The lowest plate of a wafer robot's arm drive holds one motor beside a hollow reducer and closes the stack.

From the reducer's axis, with the motor toward 0°:
- Above: a barrel 99 mm across, held by four M4 screws on a 91.5 mm circle at 45° and every 90°.
- Motor below, 38 mm across, axis at 47.76 mm: pilot 22 mm across and 2 mm high, four M3 screws on 32 mm at 45°. Its shaft passes up through the plate, and a pulley 32 mm across is fitted on it afterwards.
- The belt is endless and must be tensioned by moving the motor about 0.5 mm either way.
- A cable guard below, 56 mm across, which leaves 0.76 mm to the motor: pilot 18.8 mm across and 2 mm high on the reducer's axis, three M3 screws on 40 mm at 60°, 180° and 300°. It moves with the motor.
- A 12.7 mm tube turns on the reducer's axis.
- The belt pulls up to 100 N.

150 a year.

Motor and guard have to move together, so the whole plate slides and nothing on it needs its own adjustment. The four barrel screws pass through slots that give 0.5 mm either way, which changes the belt's path by about 1 mm each way. Once tight, their friction holds the belt's pull.

The outline is a 99 mm disc, matching the barrel, with a 41 mm wide arm that ends round the motor. The inside corners are rounded 7 mm for the cutter. It is milled from plate in a vise, then turned over and faced to 6 mm.

The motor's pilot sits in a 22.1 mm hole and the guard's in a 19 mm bore. Both are cut in the same set-up, because motor and guard hang side by side and their spacing depends on these two holes.

The part in OpenSCAD (millimetres):

```openscad
// Radial motor plate. Slides on the barrel's screws to tension the belt.

$fn = 180;

MOTOR_PILOT = 22;
MOTOR_PCD = 32;
TAKE_UP = 2;  // the plate slides a quarter of this each way to tension the belt
SHELF_ARM = 6;
BARREL_D = 99;
BARREL_PCD = 91.5;
GEAR_BORE = 19;
ARM_CS = [71.84, 47.76];
ARM_MOTOR_D = 38;
GUARD_PCD = 40;
CLEAR_3 = 3.4;
CLEAR_4 = 4.5;

motor = [ARM_CS[1], 0];

function polar(r, angle) = [r * cos(angle), r * sin(angle)];

module ring(d, count, start = 0) {
    for (k = [0 : count - 1])
        translate(polar(d / 2, start + 360 * k / count))
            children();
}

// A slot between two centres.
module slot(a, b, width) {
    hull() {
        translate(a) circle(d = width);
        translate(b) circle(d = width);
    }
}

module outline() {
    // out and back, which rounds the inside corners
    offset(r = -7)
        offset(delta = 7)
            union() {
                circle(d = BARREL_D);
                slot([0, 0], motor, ARM_MOTOR_D + 3);
            }
}

linear_extrude(SHELF_ARM)
    difference() {
        outline();
        circle(d = GEAR_BORE);
        translate(motor) {
            circle(d = MOTOR_PILOT + 0.1);
            ring(MOTOR_PCD, 4, 45) circle(d = CLEAR_3);
        }
        ring(GUARD_PCD, 3, 180) circle(d = CLEAR_3);
        ring(BARREL_PCD, 4, 45)
            slot([-TAKE_UP / 4, 0], [TAKE_UP / 4, 0], CLEAR_4);
    }
```
